- Holds the left side of a quadcopter's camera and lets the pilot set its tilt by hand; 300 a year.
- Datum: axis of a vertical 3.5 mm post, at the face of the plate it stands on. x forward, y left.
- A second plate closes the space 18 mm higher. The mount goes on from above before that plate is fitted.
- Tilt axis: parallel to y, 5 mm forward and 10 mm up.
- The camera's threaded boss ends at y −3. The camera's body lies 0.1 mm further in and must swing freely.
- An M2 × 4 button-head screw, head 3.5 mm across, enters the boss, which is 2.8 mm deep. It turns with the camera, and friction must hold the angle.
- The camera weighs 1.7 g and is also held on its right side.
- Crashes are frequent.

A sleeve with an ear blended into it would be awkward to machine, and 300 a year won't pay for a mould. It is printed in PA12, upright so that the bore comes out round.

The sleeve is 18 mm long and is trapped between the plates, so it needs no fastener. Its 3.7 mm bore slides on the post, with a lead-in at the lower end. The outside is 5.4 mm, which leaves a 0.85 mm wall and stays 0.3 mm clear of the boss's plane.

The ear carries a 3.6 mm pad that stands 0.3 mm proud. Only the pad touches the boss, so the camera's body swings free.

Ear and pad are 2 mm thick together, and the screw enters the boss by 2 mm. A flat 3.7 mm seat lets the head turn squarely. The ear's outer edges are rounded by 0.8 mm.

The model, in build123d:

```python
"""Camera mount left. A round sleeve on the post, with a small ear for the camera's screw. The pad inside the ear is the side of the 14 mm camera bay."""

import math
from build123d import *

ARM_T = 3
PLATE_T = 1.5
PAD_T = 3
POST_D = 3.5
POST_L = 18
Z_BOTTOM = PAD_T
Z_ARM = Z_BOTTOM + PLATE_T
Z_MAIN = Z_ARM + ARM_T
Z_DECK = Z_MAIN + PLATE_T
M2_CLEAR = 2.2
NOSE_X = 31.5
NOSE_Y = 10
CAMERA_X = 36.5
CAMERA_Z = 19
CAMERA_BAY = 14
MOUNT_D, MOUNT_BORE, MOUNT_LEAD_IN = 5.4, POST_D + 0.2, 0.3  # a sliding fit on the post
EAR_T, EAR_R, EAR_FLANK_R, EAR_ROUND, EAR_BLEND = 2, 2.7, 18, 0.8, 1.2
EAR_PAD_D, SCREW_SEAT_D = 3.6, 3.7  # flat seats for the camera's boss and for the screw's head
UP = (Align.CENTER, Align.CENTER, Align.MIN)


def lobed(lobes):
    """A face that runs anticlockwise round lobes (x, y, radius, bay); bay is the radius of the hollow arc on to the next lobe, negative if it bulges."""
    bays = []
    for (x0, y0, r0, bay), (x1, y1, r1, _) in zip(lobes, lobes[1:] + lobes[:1]):
        a, b = Vector(x0, y0), Vector(x1, y1)
        span, way = (b - a).length, (b - a).normalized()
        along = ((r0 + bay) ** 2 - (r1 + bay) ** 2 + span**2) / (2 * span)
        centre = a + way * along + Vector(way.Y, -way.X) * math.copysign(math.sqrt((r0 + bay) ** 2 - along**2), bay)
        start, end = a + (centre - a) * r0 / (r0 + bay), b + (centre - b) * r1 / (r1 + bay)
        bays.append(Edge.make_three_point_arc(start, centre + ((start + end) / 2 - centre).normalized() * abs(bay), end))
    rounds = [Edge.make_tangent_arc(a @ 1, a % 1, b @ 0) for a, b in zip(bays, bays[1:] + bays[:1])]
    return Face(Wire([edge for pair in zip(bays, rounds) for edge in pair]))


def corners_near(sketch, points, reach):
    return [v for v in sketch.vertices() if any((Vector(v) - Vector(p)).length < reach for p in points)]


def post_bore():
    """The bore of a sleeve, with a lead-in at its lower end."""
    with BuildPart(mode=Mode.PRIVATE) as bore:
        Cylinder(MOUNT_BORE / 2, POST_L, align=UP)
        Cone(MOUNT_BORE / 2 + MOUNT_LEAD_IN, MOUNT_BORE / 2, 2 * MOUNT_LEAD_IN, align=UP)
    return bore.part


wall, pivot = CAMERA_BAY / 2 - NOSE_Y, Vector(CAMERA_X - NOSE_X, CAMERA_Z - Z_DECK)
face, root = wall + EAR_T, MOUNT_D / 2 + 0.1
with BuildPart() as part:
    with BuildSketch() as plan:
        Circle(MOUNT_D / 2)
        with Locations((0, face)):
            Rectangle(2 * pivot.X, MOUNT_D / 2 + face, align=(Align.MIN, Align.MAX))
        fillet(corners_near(plan, [(MOUNT_D / 2, face)], 0.5), EAR_BLEND)
    extrude(amount=POST_L)
    with BuildSketch(Plane.XZ):
        add(lobed([(pivot.X, pivot.Y, EAR_R, EAR_FLANK_R), (0, POST_L, root, -200), (0, 0, root, EAR_FLANK_R)]))
    extrude(amount=MOUNT_D, both=True, mode=Mode.INTERSECT)
    fillet([edge for edge in part.edges() if edge.center().X > root and edge.bounding_box().size.X > 0.1], EAR_ROUND)
    with BuildSketch(Plane.XZ.offset(-wall)):
        with Locations(pivot):
            Circle(EAR_PAD_D / 2)
    extrude(amount=-EAR_T)
    add(post_bore(), mode=Mode.SUBTRACT)
    with Locations(Plane((pivot.X, face, pivot.Y), z_dir=(0, 1, 0))):
        Hole(M2_CLEAR / 2)
        Cylinder(SCREW_SEAT_D / 2, EAR_BLEND, align=UP, mode=Mode.SUBTRACT)

result = part.part
```
